A battery switch has a cable bay that is open at the back. This part closes it, either against a wall or, with the switch behind a panel, in the open. Datum: the wall face, z = 0, and the centre of the switch.

- The housing is 69.5 mm square with 5.5 mm corners. Its rear edge stands at z = 1.5 mm.
- Four corner posts on a 55 mm square have hexagon pockets, 8.5 mm across flats, open to the rear. M5 mounting screws pass through them.
- The posts are round towards the bay. Their flanks at x = ±20.9, y = ±27.5 mm have notches about 5.5 mm wide and 0.6 mm deep. Their holding edges start at z = 12.5 mm.
- It must stay on while the switch is handled before mounting, and come off with a screwdriver for cabling.
- Damp, salty air; 100,000 a year.

A wall backs this part, and behind a panel it carries almost no load, so a 1.5 mm plate is enough. It is injection moulded in PA6-GF30, which also gives the snap hooks at no extra step.

Four round spigots, 8.2 mm across and 2 mm high, centre the cover in the hexagon pockets. The 5.5 mm screw holes run through them. Four hooks, 4.5 mm wide and 1.2 mm thick, reach the notches 11 mm above the plate. Bending one by its 0.6 mm barb strains its root by about 1.5 x 1.2 x 0.6 / 11² = 0.9%, which glass-filled nylon bears for occasional use.

The barb's holding face slopes at 45°, so the cover pulls off without breaking the hooks. A slot at one edge, 10 mm wide and 0.7 mm deep, takes the screwdriver. A window under each barb lets mould steel reach it, so no slide is needed.

The part in build123d (millimetres):

```python
"""Back cover."""

from math import radians, tan
from build123d import *

WALL = 2.3
DRAFT = 0.5
PLAY = 0.15
BREAK = 0.3
DOWN = (Align.CENTER, Align.CENTER, Align.MAX)
WIDTH = 69.5
CORNER_R = 5.5
COVER_T = 1.5
HOLE_PITCH = 55
HOLE_D = 5.5
POST_D = 13
POCKET_AF, SPIGOT_H = 8.5, 2  # pockets for ISO 4032 M5 nuts, which also take the cover's spigots
HOOK_H, HOOK_W, HOOK_T, BARB, BARB_LEAD = 11, 4.5, 1.2, 0.6, 2  # the cover snaps to the posts and pulls off at about 25 N
PRY_W, PRY_DEPTH = 10, 0.7  # slot for lifting the cover
RIB_T = 1.6
LEAN = tan(radians(DRAFT))
HOOK_X = (HOLE_PITCH - POST_D) / 2 - LEAN * HOOK_H
CORNERS = [Rot(Z=a) * Pos(HOLE_PITCH / 2, HOLE_PITCH / 2) * Rot(Z=45) for a in range(0, 360, 90)]
HOOKS = [Rot(Z=a) * Pos(HOOK_X, side * HOLE_PITCH / 2, COVER_T) for a in (0, 180) for side in (-1, 1)]
BARB_FACE = [(0, HOOK_H), (BARB, HOOK_H + BARB), (BARB, HOOK_H + BARB + BREAK), (-BREAK, HOOK_H + BARB + BREAK + BARB_LEAD)]


def level(z):
    return Plane.XY.offset(z)


def hook(width):
    """A hook of the cover, or wider the notch that it snaps into; the post's flank is x = 0"""
    top = BARB_FACE[-1][1]
    with BuildPart() as arm:
        with BuildSketch(Plane.XZ):
            Polygon((-HOOK_T - PLAY, 0), (-PLAY, 0), *BARB_FACE, (-HOOK_T, top), align=None)
        extrude(amount=width, both=True)
        with BuildSketch(Plane.YZ):
            Trapezoid(width, top, 90 - DRAFT, align=(Align.CENTER, Align.MIN))
        extrude(amount=width, both=True, mode=Mode.INTERSECT)
    return arm.part


arm = hook(HOOK_W)
with BuildPart() as cover:
    with BuildSketch():
        RectangleRounded(WIDTH, WIDTH, CORNER_R)
    extrude(amount=COVER_T)
    chamfer(cover.edges().filter_by(Plane.XY), BREAK)
    with BuildSketch(level(COVER_T)), Locations(*CORNERS):  # spigots
        Circle(POCKET_AF / 2 - PLAY)
    extrude(amount=SPIGOT_H)
    chamfer(cover.edges().group_by(Axis.Z)[-1], BREAK)
    with Locations(*HOOKS):
        add(arm)
        with Locations((-PLAY, 0)):  # window for the steel under the barb, which the post covers
            Box(RIB_T, HOOK_W, COVER_T, align=(Align.MIN, Align.CENTER, Align.MAX), mode=Mode.SUBTRACT)
    with Locations((0, WIDTH / 2, COVER_T)):
        Box(PRY_W, 2 * WALL, PRY_DEPTH, align=DOWN, mode=Mode.SUBTRACT)
    with Locations(*CORNERS):
        Hole(HOLE_D / 2)

result = cover.part
```
